A scrubber's brush deck is hung and lifted through a small fork on its top. This is one of the fork's two equal upright plates. The datum is the middle of the base plate's upper face.

1. The base plate is 88 mm long and 8 mm thick.
2. Two 10 mm link pins pass through 13 mm behind the middle, at heights of 12.8 and 67.8 mm. The links on them are 24 mm wide, reach backward and turn 1.1 mm outside the plate; the lower one passes less than 1 mm above the base plate.
3. A 10 mm actuator pin passes 13 mm ahead of the middle. It must lift the deck from a height of 65 mm, and be free to run down to 21 mm so that the deck floats.
4. Loads per plate: 450 N upward from the actuator, 900 N from a link.
5. The raised deck leaves 88 mm above the base plate.
6. Wet surroundings; 2,000 a year.

All three pins cross one flat plate, so the side is laser-cut from 5 mm S235, welded to the base plate and zinc plated.

The actuator pin gets an upright slot, 10.2 mm wide and 54.2 mm long. Its upper end lifts the deck; below that the pin runs free for 44 mm. The link pins get 10 mm holes, reamed in line with those of the other plate, so that the pins go through both without binding.

The foot is 84 mm long, which leaves 2 mm at each end of the base plate for the weld. The weld runs along the whole inner side, but on the outer side only ahead of the middle: behind it, a bead would jam the lower link. The plate tapers upward and ends 80.8 mm above the base, under the 88 mm limit, with about 11 mm of steel over the slot. A link's 900 N on 10 × 5 mm of hole presses with 18 MPa.

The model, in CadQuery:

```python
"""Yoke side, drawn flat: x runs forward and y up from the middle of the base plate's underside, 8 mm below the datum."""

from math import radians, sin
import cadquery as cq

THICK = 8
STEEL = 5
LINK_L = 150
LINK_ANGLE = 22
LINK_Z = (150, 205)
LINK_DROP = LINK_L * sin(radians(LINK_ANGLE))
PIN_D = 10
YOKE_Z = 73
YOKE_L = 84
YOKE_PIN = 13
LIFT_Z, LIFT_FALL, LIFT_FLOAT = (146, 156), (15, 30), (29, 25)

k = 0

top, slot = max(LINK_Z[1] - LINK_DROP + 13, LIFT_Z[k] + 11) - YOKE_Z, LIFT_FALL[k] + LIFT_FLOAT[k]

side = (
    cq.Workplane("XY")
    .polyline([
        (YOKE_L / 2, THICK), (YOKE_L / 2, 30), (26, top),
        (-26, top), (-YOKE_L / 2, 30), (-YOKE_L / 2, THICK),
    ])
    .close()
    .extrude(STEEL)
    .edges("|Z").edges(">Y").fillet(10)
)
side = (
    side.faces(">Z").workplane(origin=(0, 0, 0))
    .pushPoints([(-YOKE_PIN, z - LINK_DROP - YOKE_Z) for z in LINK_Z])
    .hole(PIN_D)
)
# the actuator runs part of the way down this slot to its end switch, and the tool then floats both ways
side = (
    side.faces(">Z").workplane(origin=(0, 0, 0))
    .center(YOKE_PIN, LIFT_Z[k] - YOKE_Z - slot / 2)
    .slot2D(PIN_D + 0.2 + slot, PIN_D + 0.2, 90)
    .cutThruAll()
)

result = side
```
